The cutting deck of a mowing robot moves up and down on two vertical rods. Design the rod, taking the top of the deck's plate as datum.

It stands on a 2.5 mm washer on that plate and is held by an M10 bolt from below, which reaches 13 mm into it. Above, it slides in a fixed guide with two PTFE-lined bushes for a 20 mm shaft. With the deck raised, the guide spans from 95 to 205 mm above the datum, and the body's lid is at 363 mm. The deck then sinks by 150 mm, and the rod must still fill both bushes. It has to enter them from below at assembly.

When the lowered deck meets a stump, one rod takes 510 N sideways, 124 mm below the datum. Grass juice and dust. 60 a year.

With the deck down, the guide's top is 355 mm above the plate. A rod of 355 mm on its 2.5 mm washer ends 2.5 mm higher, so both bushes stay filled. With the deck up, it still stops about 6 mm under the lid.

The stump's push has a lever of 245 + 124 = 369 mm to the guide's lower end, which makes 188 N·m. I use hollow hardened shaft, 20 mm outside and 8.6 mm inside. Its section modulus is 759 mm³, so the stress is 248 MPa, which hardened shaft carries. The same surface resists dust in the bushes, and the stock is hard-chromed, which keeps grass juice from rusting it.

The shaft comes ground and only needs sawing. Its bore is nearly the tapping size for M10, and the soft core takes a thread 21 mm deep at the foot. The upper end has a 1.5 mm chamfer to lead it into the bushes, the foot only 0.5 mm, which keeps its standing face wide.

CAD program (FreeCAD, mm):

```python
"""Lift rod. z = 0 is its foot, which stands on the washer, 2.5 mm above the top of the deck's plate."""

import FreeCAD as App
import Part
from FreeCAD import Vector

LIFT_ROD_D = 20
LIFT_ROD_BORE = 8.6
LIFT_ROD_L = 355
LIFT_ROD_TAP_D, LIFT_ROD_TAP_DEPTH = 10, 21  # M10 in the foot, cut at the thread's outer diameter

rod = Part.makeCylinder(LIFT_ROD_D / 2, LIFT_ROD_L)
rod = rod.makeChamfer(0.5, [e for e in rod.Edges if e.CenterOfMass.z < 0.01])
rod = rod.makeChamfer(1.5, [e for e in rod.Edges if e.CenterOfMass.z > LIFT_ROD_L - 0.01])

# The bore is wider than the thread's pilot drill
rod = rod.cut(Part.makeCylinder(LIFT_ROD_BORE / 2, LIFT_ROD_L + 2, Vector(0, 0, -1)))
rod = rod.cut(Part.makeCylinder(LIFT_ROD_TAP_D / 2, LIFT_ROD_TAP_DEPTH + 1, Vector(0, 0, -1)))

result = rod
Part.show(result)
```
